- Job: close a pocket in the ASA tray of a pool cleaner, keep its steel bar dry and stop it rattling.
- Datum: the pocket's rim, centred on the pocket.
- Pocket rim: 69.6 x 20 mm outside with 2.5 mm corners, 65.9 x 16.5 mm inside.
- Bar: 64 x 15 mm, 188 g, zinc-plated mild steel. Its top lies 1.6 mm below the rim.
- Above: a filter, 21 mm over the rim.
- Loads: 0.3 bar of water from above at 3 m depth, and the bar's weight of 1.8 N when the tray is turned over.
- Environment: chlorinated pool water for the product's life. The pocket is never opened again.
- Two in each cleaner, 80,000 a year.

The pocket stays shut for life, so a weld replaces screws and a gasket. That calls for the tray's own material, ASA, injection moulded.

The cover is a 2 mm plate with the rim's outline. A ridge 0.4 mm high runs round its underside and melts into the rim under ultrasound. Inside the ridge, a frame reaches 1.5 mm down. It enters the pocket with about 0.2 mm of play, which centres the cover for welding. It also overlaps the bar's edges by about 1 mm and ends 0.1 mm above them, so the bar can't jump. But the frame alone would let it slide and knock: the pocket narrows to 65 x 15.6 mm at its floor, which leaves the bar 1 mm of play lengthwise and 0.6 mm across. So a double-sided foam pad of 60 x 10 x 2 mm goes inside the frame, between plate and bar. It is stuck to the plate before welding; squeezed to 1.6 mm as the ridge melts, it sticks the bar to the cover.

Water pressure over the 16.5 mm span bends the plate with only about 1.5 MPa. The weak point is the weld: if it leaks, the bar rusts. Square corners on the ridge would overshoot the rounded rim, by 0.5 mm at the ridge's foot and 0.1 mm at its tip, so the melt would run over the edge there and the weld might leak. The ridge's corners are therefore rounded to 1.7 mm along its middle, which keeps all of it on the rim.

The part in CadQuery (millimetres):

```python
"""Ballast cover."""

import cadquery as cq

HULL_T = 3.4
WELD_RIDGE = 0.4  # height of the ridge that melts in an ultrasonic weld
FLOOR = 11
TRAY_FLOOR = FLOOR + HULL_T
BALLAST = (64, 15, 25)
POCKET_TOP = 41


def weld_ridge(w, l, r, foot, way=1):
    """The ridge of an ultrasonic weld, round a rectangle of w by l with corners of r; it points up or down from the height foot."""

    def loft(side):
        sections = [
            cq.Sketch()
            .rect(w + side * width, l + side * width)
            .vertices()
            .fillet(r + side * width / 2)
            .reset()
            .moved(cq.Location(cq.Vector(0, 0, z)))
            for z, width in ((foot, 0.8), (foot + way * WELD_RIDGE, 0.25))
        ]
        return cq.Workplane("XY").placeSketch(*sections).loft(ruled=True)

    return loft(1).cut(loft(-1))


lip = POCKET_TOP - TRAY_FLOOR - BALLAST[2] - 0.1
cover = (
    cq.Workplane("XY")
    .rect(BALLAST[0] + 5.6, BALLAST[1] + 5)
    .extrude(2)
    .edges("|Z")
    .fillet(2.5)
)
# inside this frame, a foam pad of 60 x 10 x 2 sticks the bar to the cover
frame = (
    cq.Workplane("XY")
    .rect(BALLAST[0] + 1.5, BALLAST[1] + 1.2)
    .rect(BALLAST[0] - 2, BALLAST[1] - 2.2)
    .extrude(-lip)
)
cover = cover.union(frame)
cover = cover.union(weld_ridge(BALLAST[0] + 4, BALLAST[1] + 3.5, 1.7, 0, -1))  # its corners follow the rim's

result = cover
```
